- Rides up and down a turning screw and raises a stage by 9 mm. The stage may press a finger with 15 N at most on its way down; it weighs up to 10.5 N with its load.
- Screw: M5 x 0.8, stainless, vertical, unlubricated, driven with up to 10 N mm. Its thread is 15.5 mm long, and its axis is the datum.
- Stage: a flat underside, 12 mm wide and centred on the axis, with a 6 mm hole for the screw.
- Fixed wall: a flat vertical face 16 mm to the left of the axis, along the whole travel. It is there to keep the nut from turning.
- Room: 7.5 mm ahead of the axis, 12 mm to the right.
- Load: 10.5 N when lifting, 14 N at rest.
- Surroundings: dew, 4 to 39 °C.
- One to a vehicle, 150 vehicles a year.

The stage should only lie on the nut. Then the screw can push it up but never pull it down, and a finger underneath feels 10.5 N of weight, not the motor. So the nut is a loose block with no fixing to the stage.

Acetal runs dry on stainless steel and takes up little water. The block is sawn from 12 x 6 mm bar, then drilled and tapped M5.

It is 21.6 mm long. To the right it ends level with the stage's side, 6 mm from the axis. To the left it reaches 15.6 mm, 0.4 mm short of the wall. When the screw drags it round, it turns about 4° until a corner meets the wall, which then holds it with about 10/4.8 = 2 N.

The height of 6 mm gives 7.5 turns of thread. With 9 mm of travel it uses 15 of the screw's 15.5 mm.

CAD program (FreeCAD, mm):

```python
"""Lift nut."""

import FreeCAD as App
import Part
from FreeCAD import Vector

GUIDE_H = 10
STAGE_T = 12
UPRIGHT_FACE = -STAGE_T / 2 - GUIDE_H
SCREW_D = 5
NUT_W, NUT_H, NUT_NOSE, NUT_HEEL = 12, 6, 6, UPRIGHT_FACE + 0.4

nut = Part.makeBox(NUT_W, NUT_NOSE - NUT_HEEL, NUT_H, Vector(-NUT_W / 2, NUT_HEEL, -NUT_H))
hole = Part.makeCylinder(SCREW_D / 2, NUT_H + 2, Vector(0, 0, -NUT_H - 1))

result = nut.cut(hole)
Part.show(result)
```
